This part holds a dispenser's three drives in one plane behind a splash wall; drips reach it, and its lower rail bears 11 N m. From mid-width (x) and bench (z) it meets: base at z 23 (M4 ±70, ±130; 4 mm dowels ±100; drain holes just in front of the plate); gussets (M4 ±163; 40, 150, 265); 12 mm rails, M3 every 25 (220 long about −27, 68; 110 upright about 22, 192.5); buffers (M3 −121.7, 67.7 at 79; 33 at 142.8, 242.2); switches (M3 44, 38.5±9.5; 51.5±9.5, 218.5); NEMA 23 pump motor on a spacer with pilot 30 (−90, 224); pump head on the wall's front, on the same pilot and screwed from behind (M4 −125, −55 at 242; −125 at 198; −55 at 220); idler (M5 −127, 107); belt motor (M4 113±12, 107±38); lift motor (M4 14, 30 at 256); the wall, flat on its front down to z 78.5, where it bends forward (studs ±150; 165, 272); electronics (M4 −135, −45, 65, 135 at 289); cable clips (M4 147; 195, 235); the light's leads (10 mm hole 147, 42). At x 0 a 6 mm arm sweeps z 163 to 222, its 16x1 shutter 102 to 274; a tongue and pipe sweep x −137 to 59, z 84 to 92; 200 yearly.

Three drives that must stay true to each other call for one flat face, so I mill a single plate from 8 mm 6061 tooling plate and anodise it. The rail grooves and bores are cut from the rear in one set-up. The grooves are 1 mm deep, and each rail bears against a groove's side instead of being aligned by hand.

Eight millimetres also leaves 2 mm on each side of the M4 threads in the lower edge. On the front, the screw heads of gussets and lift motor sink 4.4 mm, so the 4 mm heads stay clear of the wall.

Liquid gets its own path. A 3 mm deep trap round the tongue's slot lets drips run down the front face, away from the rail behind. A 1.5 mm pocket gives the 1 mm shutter room to slide, and a narrow channel drains it into the trap. The arm's slot is 9 mm wide, 1.5 mm clear on each side. Two large windows are cut through the plate.

CAD program (CadQuery, mm):

```python
"""Upright."""

import math
import cadquery as cq

SIDES = (-1, 1)
PITCH = {2.5: 0.45, 3: 0.5, 4: 0.7, 5: 0.8, 10: 1}  # M10 is a fine thread, not used here
CLEAR = {2.5: 2.9, 3: 3.4, 4: 4.5, 5: 5.5}
WIDE_CLEAR = {2.5: 3.3, 4: 5.5}  # where a weldment meets the frame
COUNTERBORE = {3: 6, 4: 8}
LEAD_IN = 0.5
GRIP = 0.02
POINT_ANGLE = 118
WIDTH = 350
SHEET = 1.5
INNER_X = WIDTH / 2 - SHEET
FOOT_H = 20
LIFT_SLOT_W, LIFT_SLOT_Z = 8, (151, 225)
CARRIER_SLOT_X, CARRIER_SLOT_Z, SLOT_R = (-140, 62), (82.5, 93.5), 3.5  # for the tray's tongue and the drain pipe
WALL_STUDS = [(sx * 150, z) for sx in SIDES for z in (165, 272)]
BASE_T = 3
FLOOR_Z = FOOT_H + BASE_T
FRAME_X = INNER_X - 5.5
TRAP_DEEP, TRAP_LOW, TONGUE_PLAY, ARM_PLAY = 3, 72, 1, 1.5
UPRIGHT_T, UPRIGHT_Z = 8, 300
DATUM_Y = SHEET + UPRIGHT_T  # the upright's rear face carries all three drives
UPRIGHT_SCREWS = [(x, SHEET + UPRIGHT_T / 2) for x in (-130, -70, 70, 130)]
UPRIGHT_DOWELS = [(sx * 100, SHEET + UPRIGHT_T / 2) for sx in SIDES]
UPRIGHT_WINDOWS = [(-78, 152, 114, 46), (97, 215, 50, 110)]  # x, z, width, height
LEAD_HOLE_AT, LEAD_HOLE = (147, 42), 10
GUSSET_T = 10
GUSSET_X = FRAME_X - GUSSET_T / 2
GUSSET_SCREW_Z = (40, 150, 265)
HEAD_SINK = 4.4
STUD_SINK = 2
PANEL_SCREWS = [(x, 289) for x in (-135, -45, 65, 135)]
CLIP_X, CLIP_Z, CLIP_BORE, CLIP_REACH, CLIP_T = 134, (195, 235), 10, 8, 1.2  # reach: from a P-clip's bore to its screw
RAIL_W = 12
RAIL_PITCH = 25
RAIL_GROOVE = 1
BLOCK_L = 45.4
BUFFER_D = 8
BUFFER_OFF = 11
FLAG_REACH = 29.5
SWITCH_HOLES = 19
SWITCH_LEAD = 3
NEMA23 = dict(side=56.4, holes=47.14, hole=5.1, deep=5, pilot=38.1, boss=1.6, front=5, rear=14, corner=4, room=4.8)
CARRIER_RANGE = (-70, 66)
CARRIER_X = -25
CARRIER_Z = 68
CARRIER_RAIL_L = 220
CARRIER_RAIL_X = CARRIER_X + sum(CARRIER_RANGE) / 2
CARRIER_TOP = 33
BELT_REBATE = 0.5
BELT_PITCH = 2
BELT_BACK = 0.376
PULLEY_TEETH = 20
PULLEY_R = PULLEY_TEETH * BELT_PITCH / (2 * math.pi)
IDLER_X = -127
BELT_CENTRES = 240
PULLEY_X, BELT_Z = IDLER_X + BELT_CENTRES, CARRIER_Z + CARRIER_TOP - BELT_REBATE + BELT_BACK + PULLEY_R
HAT_SCREWS = [(sx * 12, sz * 38) for sx in SIDES for sz in SIDES]
TRAY_Z = 81
TRAY_FLOOR = 5
TRAY_RIM = 5
TRAY_TOP = TRAY_Z + TRAY_FLOOR + TRAY_RIM
TONGUE_T = 7
TONGUE_Z = TRAY_TOP - TONGUE_T / 2
TONGUE_SEAT = TRAY_TOP - TONGUE_T - CARRIER_Z
PIPE_D = 7
PIPE_Z = CARRIER_Z + TONGUE_SEAT + CLIP_T + PIPE_D / 2
LIFT_RANGE = (-46, 0)  # the arm's travel from its top place, where its middle is at BAR_Z
BAR_Z = 215.5
ARM_W = 6
LIFT_X = 22
LIFT_RAIL_L = 110
LIFT_RAIL_Z = BAR_Z + sum(LIFT_RANGE) / 2
LIFT_PLATE_Z = 252
LIFT_PLATE_T = 8
LIFT_PLATE_SCREW_X = 8
SLIT_W = 16
SLIT_ROOM = 1.5
SLIT_OVER = 3
SLIT_Z = (LIFT_SLOT_Z[0] - SLIT_OVER, LIFT_SLOT_Z[1] + SLIT_OVER - LIFT_RANGE[0])
PUMP_X, PUMP_Z = -90, 224
PILOT_D = 30
ADAPTOR_SCREWS = [(-35, 18), (35, 18), (-35, -26), (35, -4)]


def square(pitch):
    return [(sx * pitch / 2, sy * pitch / 2) for sx in SIDES for sy in SIDES]


def rail_holes(length):
    count = int((length - 10) // RAIL_PITCH) + 1
    return [(k - (count - 1) / 2) * RAIL_PITCH for k in range(count)]


RAIL_SCREWS = [(CARRIER_RAIL_X + s, CARRIER_Z) for s in rail_holes(CARRIER_RAIL_L)] + [(LIFT_X, LIFT_RAIL_Z + s) for s in rail_holes(LIFT_RAIL_L)]
BUFFERS = [(CARRIER_X + end + s * (BLOCK_L + BUFFER_D) / 2, CARRIER_Z + BUFFER_OFF) for s, end in zip(SIDES, CARRIER_RANGE)]
BUFFERS += [(LIFT_X + BUFFER_OFF, BAR_Z + end + s * (BLOCK_L + BUFFER_D) / 2) for s, end in zip(SIDES, LIFT_RANGE)]
CARRIER_SWITCH = (CARRIER_X + CARRIER_RANGE[1] + SWITCH_LEAD, CARRIER_Z - FLAG_REACH)
LIFT_SWITCH = (LIFT_X + FLAG_REACH, BAR_Z + SWITCH_LEAD)
SWITCH_SCREWS = [(CARRIER_SWITCH[0], CARRIER_SWITCH[1] + s * SWITCH_HOLES / 2) for s in SIDES] + [(LIFT_SWITCH[0] + s * SWITCH_HOLES / 2, LIFT_SWITCH[1]) for s in SIDES]
CLIP_SCREWS = [(CLIP_X + CLIP_BORE / 2 + CLIP_REACH, z) for z in CLIP_Z]
GUSSET_SCREWS = [(s * GUSSET_X, z) for s in SIDES for z in GUSSET_SCREW_Z]
LIFT_PLATE_SCREWS = [(LIFT_X + s * LIFT_PLATE_SCREW_X, LIFT_PLATE_Z + LIFT_PLATE_T / 2) for s in SIDES]


def block(x, y, z):
    """A box that fills these limits."""
    return cq.Workplane("XY").box(x[1] - x[0], y[1] - y[0], z[1] - z[0]).translate((sum(x) / 2, sum(y) / 2, sum(z) / 2))


def rounded(x, y, z, radius):
    """A box that fills these limits, its corners rounded in the plane of the wall."""
    return block(x, y, z).edges("|Y").fillet(radius)


def around(middle, size):
    return (middle - size / 2, middle + size / 2)


def drilled(profile):
    """A cutter that points up from the origin: (radius, depth) steps, then the drill's point."""
    radius, depth = profile[-1]
    tip = depth + radius / math.tan(math.radians(POINT_ANGLE / 2))
    return cq.Workplane("XZ").polyline([(0, 0), *profile, (0, tip)]).close().revolve(360, (0, 0, 0), (0, 1, 0))


def tap_drill_depth(m, depth):
    return depth + 1.6 * PITCH[m]


def tapped(m, depth):
    core = (m - PITCH[m]) / 2
    return drilled([(m / 2, 0), (m / 2, depth), (core, depth), (core, tap_drill_depth(m, depth))])


def dowel_hole(d, depth):
    core = round(d - 0.2, 1) / 2
    return drilled([(d / 2 + 0.3, 0), (d / 2, 0.3), (d / 2, depth), (core, depth), (core, depth + 0.6)])


front = cq.Workplane("XZ", origin=(0, SHEET, 0))
wall = (SHEET, DATUM_Y)
upright = block((-FRAME_X, FRAME_X), wall, (FLOOR_Z, UPRIGHT_Z))

# the rails bear against the side of their grooves
groove = (DATUM_Y - RAIL_GROOVE, DATUM_Y)
upright = upright.cut(rounded(around(CARRIER_RAIL_X, CARRIER_RAIL_L + 8), groove, around(CARRIER_Z, RAIL_W + 0.1), 3.5))
upright = upright.cut(rounded(around(LIFT_X, RAIL_W + 0.1), groove, around(LIFT_RAIL_Z, LIFT_RAIL_L + 8), 3.5))

shutter = SLIT_W / 2 + 0.5
for x, z in (((-shutter, shutter), (SLIT_Z[0] + LIFT_RANGE[0] - 1, SLIT_Z[1] + 1)), ((-LIFT_SLOT_W / 2, LIFT_SLOT_W / 2), (TONGUE_Z, SLIT_Z[0]))):  # the shutter's pocket and its drain
    upright = upright.cut(rounded(x, (SHEET, SHEET + SLIT_ROOM), z, SLOT_R))

trap = rounded(CARRIER_SLOT_X, (SHEET, SHEET + TRAP_DEEP), (TRAP_LOW, CARRIER_SLOT_Z[1] + TRAP_DEEP), SLOT_R)  # what passes the wall's slots runs down here, in front of the rails and out through the base
upright = upright.cut(trap)

for x, z, wide, high in UPRIGHT_WINDOWS:
    upright = upright.cut(rounded(around(x, wide), wall, around(z, high), 8))

arm_slot_z = (LIFT_SLOT_Z[0], LIFT_SLOT_Z[1] + ARM_PLAY)
upright = upright.cut(
    front.pushPoints([(0, sum(arm_slot_z) / 2)])
    .slot2D(arm_slot_z[1] - arm_slot_z[0], ARM_W + 2 * ARM_PLAY, 90)
    .extrude(-UPRIGHT_T)
)
upright = upright.cut(rounded(CARRIER_SLOT_X, wall, (TRAY_TOP - TONGUE_T - TONGUE_PLAY, PIPE_Z + PIPE_D / 2 + TONGUE_PLAY), SLOT_R))

through = (
    (3, RAIL_SCREWS + BUFFERS + SWITCH_SCREWS),
    (4, PANEL_SCREWS + CLIP_SCREWS + [(PULLEY_X + x, BELT_Z + z) for x, z in HAT_SCREWS]),
    (5, [(IDLER_X, BELT_Z)] + [(PUMP_X + x, PUMP_Z + z) for x, z in square(NEMA23["holes"])]),
    (CLEAR[4], [(PUMP_X + x, PUMP_Z + z) for x, z in ADAPTOR_SCREWS]),
)
for d, points in through:
    upright = upright.copyWorkplane(front).pushPoints(points).hole(d)

for d, point in ((PILOT_D, (PUMP_X, PUMP_Z)), (LEAD_HOLE, LEAD_HOLE_AT)):
    upright = upright.copyWorkplane(front).pushPoints([point]).hole(d)
    upright = upright.edges("%CIRCLE").filter(lambda e: abs(e.radius() - d / 2) < 0.01).chamfer(LEAD_IN)

upright = upright.copyWorkplane(front).pushPoints(GUSSET_SCREWS + LIFT_PLATE_SCREWS).cboreHole(CLEAR[4], COUNTERBORE[4], HEAD_SINK)
upright = upright.copyWorkplane(front).pushPoints(WALL_STUDS).cboreHole(WIDE_CLEAR[4], COUNTERBORE[4], STUD_SINK)

for x, y in UPRIGHT_SCREWS:
    upright = upright.cut(tapped(4, 11).translate((x, y, FLOOR_Z)))
for x, y in UPRIGHT_DOWELS:
    upright = upright.cut(dowel_hole(4 - GRIP, 10 - BASE_T).translate((x, y, FLOOR_Z)))

result = upright
```
